Three front glasses of a camera lens need one carrier that centres them and can be assembled as a unit. From the front face of a 2 mm thick ring of 40.2 mm bore that it must clamp against the lens cell, the cell behind offers a 40.2 mm plain bore from 2 to 3.7 mm back and a 40 x 0.5 mm thread from 3.8 to 6.5 mm back, ahead of a shoulder 7.4 mm back, while a turning iris plate lies 12.8 mm back inside a 33 mm recess. It takes a cemented pair 20.5 mm across, whose slightly hollow rear face has a flat land outside 17.4 mm and its centre 10 mm back, a 24 mm glass ahead of it on a 2.08 mm spacer, and a clamping ring with a 32 x 0.5 mm thread; M43 filters need 2.5 mm of the 4.5 mm ahead of the datum, and 20,000 a year must be dark inside.

Centring matters most, so the glass bores and the outside pilot are turned in one chucking, from 6061-T6 tube that is then anodised black. The 40.16 mm pilot has 0.04 mm of play in the cell before both are anodised. A film 0.01 mm thick grows each surface by about 0.005 mm, which leaves 0.02 mm of play; one of 0.02 mm would leave none, so both drawings must limit the film to 0.01 mm. The thread behind it only pulls, and may be slack.

The bores step one way, 20.5, 24 and 32 mm, so everything drops in from the front. The pair rests on a lip of 17.4 mm bore, which touches only its flat land.

A 42 mm head clamps the ring and stands 1.8 mm ahead of the datum. That leaves 2.7 mm for a filter. The crests of the M43 x 0.75 filter thread stand at 42.19 mm, so the head passes them with only 0.09 mm all round and must not be turned oversize.

The nose narrows to 23.4 mm and ends 11.2 mm back, 1.6 mm short of the iris plate. Two 1.6 mm holes in the head take a pin spanner.

The part in CadQuery (millimetres):

```python
"""Front holder. z points forward; the datum, the clamped ring's front face, lies at z = 14.8."""

import cadquery as cq
from math import radians, sqrt, tan

FIT = 0.04
EDGE = 0.3
NIP = 0.2
FINE_RELIEF = 0.9
OVERCUT, UNDERCUT = 0.2, 0.8  # a relief's diameter over an inside thread and under an outside one
FRONT_FLANGE = 2  # clamped between the cell and the front holder's head
NOSE_Z = 12.8
FRONT_PILOT = 40.2
FRONT_THREAD = 40
GLASS = [(24, 60, 14.7, 1.1, 2.8, 18.2, 1.6968, 55.5, 4.5),
         (20.5, 19, -24.5, 6.2, 0, None, 1.9037, 31.3, 5.4),
         (20.5, -24.5, 135, 1.1, 9, 17.4, 1.7552, 27.5, 2.5),
         (20, -15.1, 29, 1.1, 0, 15.4, 1.9229, 20.9, 4.2),
         (20, 29, -16.5, 6.1, 0.2, None, 1.6968, 55.5, 4.2),
         (23, 0, -38.5, 2.7, 0.2, None, 1.9108, 35.3, 3.7),
         (26, 38.5, 0, 3.2, 0.2, None, 1.8467, 23.8, 3.9),
         (26, 22.7, 16.4, 3.8, 17.4, 21.4, 1.8503, 32.3, 10.2)]
FIRST_VERTEX, GLASS_BEVEL = 16, 0.2
SPACER_BORE = {0: (18.6, 18.6), 4: (18.2, 20.6), 5: (21, 23.6), 6: (23.8, 23.8)}  # front and rear, by the glass in front of the spacer
NAME_D = 32
NAME_SEAT = 13.2
NAME_TOP = 16.6
FRONT_HEAD_D, FRONT_NOSE_D, FRONT_END, FRONT_THREAD_Z = 42, 23.4, 3.6, (7.7, 10.5)
SPANNER_D = 1.6
SPANNER_DEPTH = 1.5
SPANNER_R = 18.2
POINT = tan(radians(31))  # depth over radius of a 118 degree drill point


def section(*corners):
    """A half section to revolve, from corners (diameter, z) or (diameter, z, chamfer)."""
    points = [cq.Vector(d / 2, z) for d, z, *_ in corners]
    outline = []
    for i, (point, corner) in enumerate(zip(points, corners)):
        sides = points[i - 1], points[(i + 1) % len(points)]
        outline += [point + (side - point).normalized() * corner[2] for side in sides] if corner[2:] else [point]
    return cq.Workplane("XZ").polyline(outline).close()


def drilled(d, depth):
    """A blind hole below z = 0, with the drill's point."""
    return section((0, 0), (d, 0), (d, -depth), (0, -depth - d / 2 * POINT)).revolve(360, (0, 0, 0), (0, 1, 0))


def curved_d(n, side):
    """How wide the front (side 0) or rear (side 1) face of glass n is curved: a hollow face in air ends in a flat land."""
    d, front, rear, _, air, hollow_d, *_ = GLASS[n]
    return hollow_d if (rear > 0 and air if side else front < 0 and GLASS[n - 1][4]) else d - FIT - 2 * GLASS_BEVEL


def face_z(n, side, d=0):
    """Height of that face at diameter d."""
    vertex = FIRST_VERTEX - sum(g[3] + g[4] for g in GLASS[:n]) - side * GLASS[n][3]
    radius, d = GLASS[n][1 + side], min(d, curved_d(n, side))
    return vertex - radius * (1 - sqrt(1 - (d / 2 / radius) ** 2)) if radius else vertex


def spacer_z(n):
    """Heights of the front and rear face of the spacer behind glass n."""
    return face_z(n, 1, SPACER_BORE[n][0]), face_z(n + 1, 0, SPACER_BORE[n][1])


def bore_step(n, wider):
    """The step in a holder from the seat of glass n to that of a wider one: chamfered, and set back from the spacer between them."""
    z = spacer_z(n)[0] + NIP if wider > n else spacer_z(wider)[1] - NIP
    return (GLASS[n][0], z, NIP), (GLASS[wider][0], z)


lip_d, lip_z, relief_z = curved_d(2, 1), face_z(2, 1, GLASS[2][0]), NAME_SEAT + FINE_RELIEF
head_z, pilot_d, neck_d, (low, high) = NOSE_Z + FRONT_FLANGE, FRONT_PILOT - FIT, FRONT_THREAD - UNDERCUT, FRONT_THREAD_Z
holder = section(
    (lip_d, FRONT_END), (lip_d, lip_z), (GLASS[2][0], lip_z), *bore_step(1, 0), (GLASS[0][0], NAME_SEAT, NIP),
    (NAME_D + OVERCUT, NAME_SEAT), (NAME_D + OVERCUT, relief_z), (NAME_D, relief_z), (NAME_D, NAME_TOP),
    (FRONT_HEAD_D, NAME_TOP, NIP), (FRONT_HEAD_D, head_z), (pilot_d, head_z), (pilot_d, high + FINE_RELIEF, 0.08),
    (neck_d, high + FINE_RELIEF), (neck_d, high), (FRONT_THREAD, high), (FRONT_THREAD, low, EDGE),
    (FRONT_NOSE_D, low), (FRONT_NOSE_D, FRONT_END, NIP),
).revolve(360, (0, 0, 0), (0, 1, 0))
for y in (SPANNER_R, -SPANNER_R):
    holder = holder.cut(drilled(SPANNER_D, SPANNER_DEPTH).translate((0, y, NAME_TOP)))

result = holder
```
